Two of these, closed round a pump shaft and a motor shaft, join them rigidly in line at 2,920 rpm. With the 16 mm pump shaft's upper end as datum, a 5 mm cross pin, 26 mm long, lies 10 mm below it, and the motor's plain 38 mm shaft starts 3 mm above it; a seal collar ends 34.5 mm below, the motor adapter begins 60 mm above, and fixed guards stand at 64 mm radius. The joint carries 24.5 N m, 70 N m at starting, with 1,550 N of thrust down or 665 N up, and must open sideways with both shafts in place; 12,000 halves are needed a year.

The motor shaft has no key, so the halves must grip by friction. Four M10 screws pull them together across a 2 mm gap, two beside each shaft. At 25 kN a screw, the 38 mm bore holds 2 × 50,000 × 0.12 × 0.019 = 228 N m, three times the starting peak. On the pump shaft the cross pin sits in a blind 5.1 mm hole in each half, which fixes torque and height positively.

Ductile iron bears the clamping without cracking, and sand casting gives the stepped outside, 62 mm below and 82 mm above, well inside the guards. A cored room 42 mm wide separates the two bores.

Each half has two counterbored holes on one side and two tapped ones on the other, so one pattern serves both. The screws sit close to the shafts, with 3 to 4 mm of iron between hole and bore, and 2.5 mm at the inner corner of the upper counterbore. The halves are bored as a pair in one set-up, to keep the shafts in line.

The model, in build123d:

```python
"""Coupling half. Each half has two counterbored holes on one side and two tapped holes on the other.

The origin lies on the shafts' axis at the coupling's lower end, 28 below the pump shaft's upper end; z points up.
PIN_Z and COUPLING_Z are heights above the underside of the pump's base.
"""

import math
from build123d import *

DRAFT, CAST_R = 1.5, 3  # degrees from the parting, and the radius of inside corners
SLOPE = math.tan(math.radians(DRAFT))
SHAFT_D = 16
PIN_D, PIN_L, PIN_Z = 5, 26, 534
COUPLING_Z, COUPLING_H, COUPLING_GAP = 516, 78, 2
COUPLING_LOW_D, COUPLING_D, COUPLING_STEP = 62, 82, 29
COUPLING_SCREWS, COUPLING_SEAT, COUPLING_SINK_D = [(17, 13), (27.5, 56)], 11, 18
COUPLING_RELIEF_D, COUPLING_RELIEF_Z, COUPLING_RELIEF_W = 42, 26.5, 9
PIN_HOLE, PIN_HOLE_DEPTH = PIN_D + 0.1, PIN_L / 2 + 0.5
SHAFT_END_D = 38
CLEARANCE = {5: 5.5, 6: 6.6, 8: 9, 10: 11}
DRILL_POINT = 140
UP = (Align.CENTER, Align.CENTER, Align.MIN)
CUT = Mode.SUBTRACT


def outline(*corners, plane=Plane.XZ):
    """A closed outline through corners (u, v), or (u, v, radius) where it is rounded."""
    with BuildSketch(plane) as sketch:
        Polygon(*[corner[:2] for corner in corners], align=None)
        for u, v, *radius in corners:
            if radius:
                fillet(sketch.vertices().sort_by_distance((u, v, 0))[0], radius[0])
    return sketch.sketch


def turned(*corners):
    """The solid of an outline about z."""
    with BuildPart() as part:
        revolve(outline(*corners), Axis.Z)
    return part.part


def drill_point(d, z, angle=DRILL_POINT):
    """The end of a hole that is drilled from above, and has its full diameter down to z."""
    return [(d / 2, z), (0, z - d / 2 / math.tan(math.radians(angle / 2)))]


def coupling_body(face):
    """A half as it is cast, from the axis toward -y, with its flat side at y = face."""
    low, high = COUPLING_LOW_D / 2, COUPLING_D / 2
    with BuildPart() as body:
        revolve(outline((0, -1), (low, -1), (low, COUPLING_STEP - 4, 5), (high, COUPLING_STEP + 10, 5), (high, COUPLING_H + 1), (0, COUPLING_H + 1)), Axis.Z)
        ends = [(y, -SLOPE * y) for y in (face, -COUPLING_D)]
        extrude(outline(*ends, *[(y, COUPLING_H - z) for y, z in ends[::-1]], plane=Plane.YZ), COUPLING_D, both=True, mode=Mode.INTERSECT)
        fillet(body.edges().filter_by(GeomType.ELLIPSE), 2)
    return body.part


def coupling_relief():
    """The cored room that parts the two bores."""
    near, far, rim = COUPLING_RELIEF_Z, COUPLING_RELIEF_Z + COUPLING_RELIEF_W, COUPLING_RELIEF_D / 2
    return turned((0, near - 1), (rim, near + 1, CAST_R), (rim, far - 1, CAST_R), (0, far + 1))


with BuildPart() as half:
    add(coupling_body(-COUPLING_GAP / 2))
    add(coupling_relief(), mode=CUT)
    Hole(SHAFT_D / 2)
    with Locations((0, 0, COUPLING_RELIEF_Z + COUPLING_RELIEF_W / 2)):
        Cylinder(SHAFT_END_D / 2, COUPLING_H, align=UP, mode=CUT)
    for x, z in COUPLING_SCREWS:
        with Locations(Pos(x, -COUPLING_D / 2, z) * Rot(90, 0, 0)):
            CounterBoreHole(CLEARANCE[10] / 2, COUPLING_SINK_D / 2, COUPLING_D / 2 - COUPLING_SEAT)
        with Locations(Pos(-x, 0, z) * Rot(90, 0, 0)):
            Hole(10 / 2)
    with Locations(Pos(0, 0, PIN_Z - COUPLING_Z) * Rot(-90, 0, 0)):
        add(turned((0, 0), (PIN_HOLE / 2, 0), *drill_point(PIN_HOLE, -PIN_HOLE_DEPTH)), mode=CUT)

result = half.part
```
